- Closes the outer side of a track pulley, so that the track cannot run off, and carries an outside wheel.
- Heights count outward from the pulley's outer face.
- Pulley: three holes of 5.15, 2.5 deep, evenly spaced on a radius of 20.
- Track: its edge runs 0.5 below the face, and its band reaches a radius of 35.
- Wheel: hexagonal socket, 20.25 across flats, open at 8.5, floor at 19.5.
- One 4.2 screw on the axis clamps wheel, cap and pulley.
- A fixed cover rim stands at 3.5, from a radius of 30 outward. Inside it the cover's plate lies from 5.0 to 7.5; a round hole of 26 on the axis is the only way through to the wheel. Track pull tilts the pulley by up to 1.1 degrees.
- Torque up to 3.6 N m, under water.
- Yearly need: 20,000.

A 70 mm flange, 2.5 mm thick, covers the full height of the track's band. Three 5 mm pegs take the torque: 3.6 N m at 20 mm is 60 N each, about 3 MPa in shear.

The tight spot is the fixed rim. A flat flange would stand 1.0 mm from it, and a tilt of 1.1 degrees lifts the edge by 0.7. From a radius of 20 outward the flange therefore thins by 1.1 mm, which brings the gap at the rim's inner edge to about 1.7 mm at rest.

The wheel sits on a hexagonal post, 20 mm across flats at the socket's mouth and long enough to meet its floor, so the screw clamps solid. The post is hollow, with walls of about 2.3 mm and a closed end with a 4.6 mm hole. Its root has a 1.2 mm radius.

Moulded acetal suits it: no corrosion, and pegs, post and flange come in one shot, parted in the flange.

CAD program (CadQuery, mm):

```python
"""Pulley cap. Z runs outward along the axis; the pulley's outer face, from which the brief counts heights, lies at z = 27.5 (GROOVE_OUT)."""

from math import cos, radians, sin, sqrt, tan
import cadquery as cq

WALL, DRAFT = 2.5, 0.7
ROOT = 1.2  # the radius in an inside corner between two walls
CLEAR = {2.9: 3.3, 3: 3.4, 3.5: 3.9, 4.2: 4.6}
TRACK_W = 22
TRACK_IN = 5
FLANGE_R = 35
GROOVE_OUT = TRACK_IN + TRACK_W + 0.5
CAP_BEVEL = (20, 1.1)  # from what radius, and by how much, a pulley cap thins: tilted by the track's pull, it clears the side cover's rim
PEG_D, PEG_CIRCLE, HEXAGON = 5, 20, 20  # what keys cap and wheel to a pulley
WHEEL_SOCKET = 11
WHEEL_LOWER = 36


def polar(radius, angle):
    return (radius * cos(radians(angle)), radius * sin(radians(angle)))


PEGS = [polar(PEG_CIRCLE, 60 + 120 * k) for k in range(3)]

face, (start, drop) = GROOVE_OUT + WALL, CAP_BEVEL
top = WHEEL_LOWER + WHEEL_SOCKET

# A pulley's outer flange, thinned towards its rim
flange = (
    cq.Workplane("XZ")
    .polyline([(0, GROOVE_OUT), (FLANGE_R, GROOVE_OUT), (FLANGE_R, face - drop), (start, face), (0, face)])
    .close()
    .revolve(360, (0, 0), (0, 1))
)

# The hexagon that carries the outside wheel, with the round in its root
post_flats = HEXAGON + 2 * (WHEEL_LOWER - face) * tan(radians(DRAFT))
post = (
    cq.Workplane("XY", origin=(0, 0, face))
    .polygon(6, 2 * post_flats / sqrt(3))
    .extrude(top - face, taper=DRAFT)
)
cap = (
    flange.union(post)
    .edges(cq.selectors.BoxSelector((-13, -13, face - 0.1), (13, 13, face + 0.1), boundingbox=True))
    .fillet(ROOT)
)

pegs = (
    cq.Workplane("XY", origin=(0, 0, GROOVE_OUT - WALL))
    .pushPoints(PEGS)
    .circle(PEG_D / 2)
    .extrude(WALL)
)

# The hollow in the hexagon, and the screw's hole through its end
corners = [polar((HEXAGON - 4.4) / sqrt(3), 60 * k) for k in range(6)]
hollow = (
    cq.Workplane("XY", origin=(0, 0, GROOVE_OUT))
    .placeSketch(cq.Sketch().polygon(corners + corners[:1]).vertices().fillet(2))
    .extrude(top - WALL - GROOVE_OUT, taper=DRAFT)
    .faces(">Z")
    .edges()
    .fillet(ROOT)
)
screw = (
    cq.Workplane("XY", origin=(0, 0, top - WALL - 1))
    .circle(CLEAR[4.2] / 2)
    .extrude(WALL + 2)
)

result = cap.union(pegs).cut(hollow).cut(screw)
```
